- Guides both legs of a small walking robot: each leg's slotted link slides and rocks on it, 54 times a minute.
- Lengths in mm from the robot's middle plane, the same on both sides.
- Gearbox bore: 2.05, out to 6. Side plate bore: 2.05, from 10 to 11.
- Leg link: 1 mm plastic sheet with a slot 2.3 wide, from 21 to 22.
- Loose spacers fill the rod between these. The outermost ends at 26.3 and must not slide off.
- The legs' outer plates pass from 30 outward.
- Side load at each link: up to 5 N, when a foot is held.
- For repairs it has to draw out sideways with hand tools.
- Handled by pupils, never oiled.
- 300 a year.

Bores and slots call for a 2 mm rod. The load acts at 21.5 mm and the side plate supports it at 11 mm, so 5 N × 10.5 mm = 52 mN m bends it. That is 67 MPa and about 0.02 mm of sag, well inside what stainless 303 takes. Stainless also stays clean in pupils' hands without oil.

Bright bar already has the diameter and finish to slide on. It is sawn to 55.6 mm, faced, chamfered by 0.3 mm and grooved.

So that it draws out to either side, the rod has no head or bent end. Each end gets a groove 0.5 mm wide and 1.5 mm in diameter for a DIN 6799 clip. The groove starts at 26.3 mm, right behind the last spacer and outside the loaded length, so the thin section isn't bent.

Another 1 mm of rod beyond the groove backs the clip. The ends lie at 27.8 mm, 2.2 mm short of the leg plates.

The model, in CadQuery:

```python
"""Guide rod."""

import cadquery as cq

LEFT, RIGHT = 1, -1
SIDES = (LEFT, RIGHT)
T = 1  # rigid PVC
PLAY = 0.1  # end play on each side of a running piece
SIDE_X = 10
CASE_X = 6
ROD_D = 2
GROOVE_D, GROOVE_W, ROD_END = 1.5, 0.5, 1  # for a DIN 6799 clip at each end of the rod
LEAD_IN = 0.3
LINK_X = 21
LINK_OUT = LINK_X + T
SHORT_SLEEVE_L = SIDE_X - CASE_X
OUTER_SLEEVE_X = LINK_OUT + 3 * PLAY
GROOVE_X = OUTER_SLEEVE_X + SHORT_SLEEVE_L
GUIDE_ROD_L = 2 * (GROOVE_X + GROOVE_W + ROD_END)

rod = cq.Workplane("XY").cylinder(GUIDE_ROD_L, ROD_D / 2).edges("%CIRCLE").chamfer(LEAD_IN)
for s in SIDES:
    groove = (
        cq.Workplane("XY", origin=(0, 0, s * (GROOVE_X + GROOVE_W / 2)))
        .circle(ROD_D)
        .circle(GROOVE_D / 2)
        .extrude(GROOVE_W / 2, both=True)
    )
    rod = rod.cut(groove)

result = rod
```
